This block rides on a rail carriage, is driven by a lead screw and carries a vertical lift on its side. Two axes use it. Heights are from the rail's bed.

- Carriage: 59 mm long, top at height 16 mm, M3 threads 4 mm deep at 25 x 25 mm. It stops against a mount at each end.
- Screw: height 28 mm, over the rail. The nut has a flange 24 mm across and 3.5 mm thick, a body up to 12.5 mm, and M3 screws with 3 mm heads on an 18 mm circle.
- A home sensor stands 7 mm out of one mount.
- Lift plate: against one side, 25 mm from the rail's centre, two M4 screws 35 mm apart at height 28.
- Drag chain bracket: opposite side, two M4 screws 12 mm apart, same height. The second axis has these sides swapped.
- A cable clip, M4, goes on top at the bracket's side.
- Worst load: 70 N upward, 103 mm out from the lift's side.
- 400 a year.

Everything gathers round the lead screw, so the part is a solid block of 6061, 44 x 50 x 24 mm, milled from bar and anodised. Its 24 mm height matches the nut's flange and puts the screw at mid-height.

It is 7.5 mm shorter than the carriage at each end. The nut's flange and screw heads take 6.5 mm of that at one end, and the sensor 7 mm at the other, so the carriage meets the mounts first.

The nut's two threads are turned 45 degrees. Set upright, they would come within 1.5 mm of the top face.

The lift's 70 N tries to tip its plate about the block's top edge, 12 mm above the screws. That pulls 70 x 103/12 = 600 N, or 300 N on each M4, which has a thread 9.5 mm deep.

Both sides have both pairs of threads, and the top has a clip thread at each side, so one part suits both axes.

The model, in CadQuery:

```python
"""Cross saddle. Either side takes an upright or a chain arm."""

import cadquery as cq

CARRIAGE_H = 16
CARRIAGE_PITCH = 25
SCREW_H, SADDLE_TOP, SADDLE_L, SADDLE_W, SADDLE_SINK = 28, 40, 44, 50, 7
SADDLE_PITCH, SIDE_PITCH = (34, 38), 35
SPRUNG_NUT_BORE = 13
SPRUNG_NUT_PITCH = 18
THREAD_L = 9.5  # the blind M4 thread
ARM_PITCH = 12
THREAD_PITCH = {2: 0.4, 3: 0.5, 4: 0.7, 5: 0.8, 6: 1, 9.73: 0.907}  # metric coarse and G1/8
SIDES = (-1, 1)


def tapped(places, d, depth):
    """Blind threads with their core holes, sunk from the face that the places lie on."""
    core = round(d - THREAD_PITCH[d], 1)
    thread = places.circle(d / 2).extrude(-depth)
    return thread.union(places.circle(core / 2).extrude(-depth - 2 * THREAD_PITCH[d]))


def carriage_block(length, width):
    return (
        cq.Workplane("XY", origin=(0, 0, CARRIAGE_H))
        .box(length, width, SADDLE_TOP - CARRIAGE_H, centered=(True, True, False))
        .faces(">Z")
        .workplane(origin=(0, 0, 0))
        .rarray(CARRIAGE_PITCH, CARRIAGE_PITCH, 2, 2)
        .cboreHole(3.4, 6, SADDLE_SINK)
    )


# the lead screw's nut, on the saddle's outer face
nut_seat = cq.Workplane("YZ", origin=(SADDLE_L / 2, 0, SCREW_H))
nut_screws = nut_seat.polarArray(SPRUNG_NUT_PITCH / 2, 135, 360, 2)

result = (
    carriage_block(SADDLE_L, SADDLE_W)
    .cut(nut_seat.circle(SPRUNG_NUT_BORE / 2).extrude(-SADDLE_L))
    .cut(tapped(nut_screws, 3, 7.5))
)

# uprights and chain arms
for side in SIDES:
    face = cq.Plane(origin=(0, side * SADDLE_W / 2, SCREW_H), xDir=(1, 0, 0), normal=(0, side, 0))
    screws = cq.Workplane(face).pushPoints([(s * pitch / 2, 0) for pitch in (SIDE_PITCH, ARM_PITCH) for s in SIDES])
    result = result.cut(tapped(screws, 4, THREAD_L))

saddle_clips = cq.Workplane("XY", origin=(0, 0, SADDLE_TOP)).pushPoints([(0, side * SADDLE_PITCH[1] / 2) for side in SIDES])
result = result.cut(tapped(saddle_clips, 4, THREAD_L))
```
